The camera of a small quadcopter hangs between two side supports, and this is the left one. Datum: aircraft centre, +x to the left, nose towards -y, z from the pod floor's upper face.

The support is held by one aluminium post, 3.5 mm across, at (7.75, -20.3). The post runs from the floor to a top plate at z = 16, and screws clamp it between them; that clamping must not go through your part. The floor also has a 1.8 mm hole, 1.5 mm deep, at (11.2, -20.3).

Cameras are 19 to 20 mm wide, centred on x = 0, weigh 15 g and have an M2 screw in each side, with a 3.8 mm head. The screw's axis is at y = -44.3, z = 4, and the pilot tilts the camera about it. Lower bodies need a second position higher up. At full thrust each side carries 0.16 N; crashes are worse. 300 a year.

Eyes, rib, peg and plate in one small piece suit sintered PA12, which is tough enough for knocks and needs no mould.

The inner face is at x = 10, to take a 20 mm camera. For a 19 mm one the side screw has to bend the 2.4 mm plate inward by half a millimetre.

Two eyes, 3 mm high, grip the post at top and bottom, so it can't lean. They are sintered at 3.2 mm, to be reamed to a press fit. Between the plates the cheek is 15.7 mm high, 0.3 mm less than the gap, so that the plates clamp only the post. Sintered PA12 varies by about 0.2 mm either way: a cheek meant to be 15.9 mm high could come out at 16.1 mm and be clamped too, while this one is 15.9 mm at most, which leaves 0.1 mm even then. The eyes vary as much: one sintered at 3.4 mm could come out at 3.6 mm, loose on the post. From 3.2 mm the bore is 3.4 mm at most, and can still be reamed to 3.45 mm for the press fit. A 1.6 mm peg in the floor's hole stops it from turning, and a rib ties the upper eye to the plate.

The pivot hole is 2.3 mm, with a shallow 4 mm seat for the head. A second one lies at z = 8.6 for lower cameras. Four smaller holes and a 4 mm window complete the plate, and its outer front edges are bevelled by 1.1 mm.

The part in CadQuery (millimetres):

```python
"""Left cheek."""

import cadquery as cq

FRONT_POST = (7.75, -20.3)
LONG_POST_L = 16.5
POST_SEAT = 0.5
POD_H = LONG_POST_L - POST_SEAT
CAMERA_W, CHEEK_T, CHEEK_BEVEL = 20, 2.4, 1.1  # takes cameras 19 to 20 wide
CHEEK_H, CHEEK_TOP = POD_H - 0.3, 15  # sintering adds up to 0.2, and still the screws clamp the posts, and never the nylon
EYE_D, EYE_H, EYE_NECK, EYE_LEAD = 5.7, 3, 3.4, 0.3
EYE_BORE = 3.2  # as sintered, so that even a wide one can be reamed to 3.45
CHEEK_OUTLINE = [(-17.6, 0, 0), (-17.6, EYE_H, 0.8), (-28.6, EYE_H, 3), (-27, 10.6, 3), (-17.6, 10.6, 1), (-17.6, CHEEK_H, 0), (-22, CHEEK_H, 0), (-22, 13.4, 1), (-25.8, 13.4, 1),
                 (-25.8, CHEEK_H, 0), (-28, CHEEK_H, 0), (-29.2, CHEEK_TOP, 0), (-46, CHEEK_TOP, 8), (-52, 12.8, 2), (-52, 5, 3), (-47, 0.5, 4), (-29.2, 0.5, 0), (-28, 0, 0)]
RIB_FROM, RIB_KNEE = -33, -29  # the rib that runs inside the cheek to its upper eye
CAMERA_PIVOT = (-44.3, 4)  # standard micro camera, 19 x 19, M2 at mid height: 12 under the top plate, so that a body 19 deep tilts 18 degrees each way, and one 10 deep 30
SPARE_PIVOT, PIVOT_D, PIVOT_SEAT_D, PIVOT_SEAT = (-42, 8.6), 2.3, 4, 0.4  # the upper hole is for lower cameras
CAMERA_HOLES, CAMERA_HOLE_D = [(-49, 11), (-44.3, 11.7), (-38.7, 8.5), (-40.3, 5.3)], 1.6
CHEEK_WINDOW, CHEEK_WINDOW_D = (-34, 6), 4
PEG = (11.2, -20.3)
PEG_D = 1.6
PEG_L = 1.2


def make_left_cheek():
    inside = CAMERA_W / 2
    cheek = cq.Workplane("YZ", origin=(inside, 0, 0)).polyline([c[:2] for c in CHEEK_OUTLINE]).close().extrude(CHEEK_T)
    for y, z, r in CHEEK_OUTLINE:
        if r:
            cheek = cheek.edges(cq.selectors.NearestToPointSelector((inside + CHEEK_T / 2, y, z))).fillet(r)
    cheek = cheek.faces(">X").edges().filter(lambda e: e.Center().y < -30).chamfer(CHEEK_BEVEL)

    rib = (
        cq.Workplane("XY", origin=(0, 0, CHEEK_H - EYE_H))
        .polyline([(inside, RIB_FROM), (inside, FRONT_POST[1]), FRONT_POST, (FRONT_POST[0], RIB_KNEE)])
        .close()
        .extrude(CHEEK_TOP - CHEEK_H + EYE_H)
    )
    cheek = cheek.union(rib)

    neck_l = inside - FRONT_POST[0] + 0.5
    for z in (0, CHEEK_H - EYE_H):  # the post runs through both eyes, from plate to plate
        base = cq.Workplane("XY", origin=(*FRONT_POST, z))
        eye = base.circle(EYE_D / 2).extrude(EYE_H)
        neck = cq.Workplane("XY", origin=(*FRONT_POST, z)).center(neck_l / 2, 0).rect(neck_l, EYE_NECK).extrude(EYE_H)
        cheek = cheek.union(eye.union(neck))
    for z in (EYE_H, CHEEK_H):
        cheek = (
            cheek.copyWorkplane(cq.Workplane("XY", origin=(0, 0, z)))
            .pushPoints([FRONT_POST])
            .cskHole(EYE_BORE, EYE_BORE + 2 * EYE_LEAD, 90, depth=EYE_H)
        )

    cheek = cheek.union(cq.Workplane("XY").pushPoints([PEG]).circle(PEG_D / 2).extrude(-PEG_L))

    outside = cq.Workplane("YZ", origin=(inside + CHEEK_T, 0, 0))
    return (
        cheek.copyWorkplane(outside)
        .pushPoints([CAMERA_PIVOT, SPARE_PIVOT])
        .cboreHole(PIVOT_D, PIVOT_SEAT_D, PIVOT_SEAT)  # the camera's M2 side screw
        .copyWorkplane(outside)
        .pushPoints(CAMERA_HOLES)
        .hole(CAMERA_HOLE_D)
        .copyWorkplane(outside)
        .pushPoints([CHEEK_WINDOW])
        .hole(CHEEK_WINDOW_D)
    )


result = make_left_cheek()
```
